- Side wall of a hollow slewing jib from which a robot arm hangs.
- Datum: x = 0 on the slewing axis, z = 0 under the jib's floor.
- Floor: 20 thick steel, from x = -336 to 1991. A folded roof, 12 thick, lies between the two walls and follows their upper edge.
- The arm hangs at x = 1750 with 2.5 kN and a moment of 1.1 kN m. The jib is held by a neck, 356 across, at x = 0.
- Sag at the arm: at most 0.5 mm.
- Two frames inside, at x = 260 and 1400, reach z = 335.
- Cables run inside, up to z = 300, from x = 0 to 1750.
- Keep below z = 480, under a crane.
- 48 a year.

The moment is greatest at the neck and fades toward the arm, so the wall is deepest near the neck and tapers outward. Its top edge stands at z = 400 at the tail, 425 at x = 550, 335 at x = 1760 and 210 at the tip. At x = 1400 it is still at 362, which leaves the frame its 335 below the roof.

It is one flat S355 plate, 12 mm thick, laser-cut. At the neck two such walls, 395 mm deep, see about 5 kN m from the arm, or 8 MPa. Alone they would sag about 0.2 mm at the arm, and floor and roof help them.

The lower edge is straight and stands on the floor. The upper corners have a 30 mm radius, so that the bent roof can follow them. The plate has no holes and no handed features, so one cutting file serves both sides.

CAD program (CadQuery, mm):

```python
"""Jib side, drawn lying flat: x is the brief's x, y is the brief's z, and the thickness runs along z."""

import cadquery as cq

JIB_T = 12
JIB_FLOOR = 20
JIB_TIP = 1985
JIB_TAIL = -330
JIB_TOP = [(JIB_TIP, 210), (1760, 335), (550, 425), (JIB_TAIL, 400)]

side = (
    cq.Workplane("XY")
    .polyline([(JIB_TAIL, JIB_FLOOR), (JIB_TIP, JIB_FLOOR), *JIB_TOP])
    .close()
    .extrude(JIB_T)
    .edges("|Z and (not <Y)")
    .fillet(30)
)

result = side
```
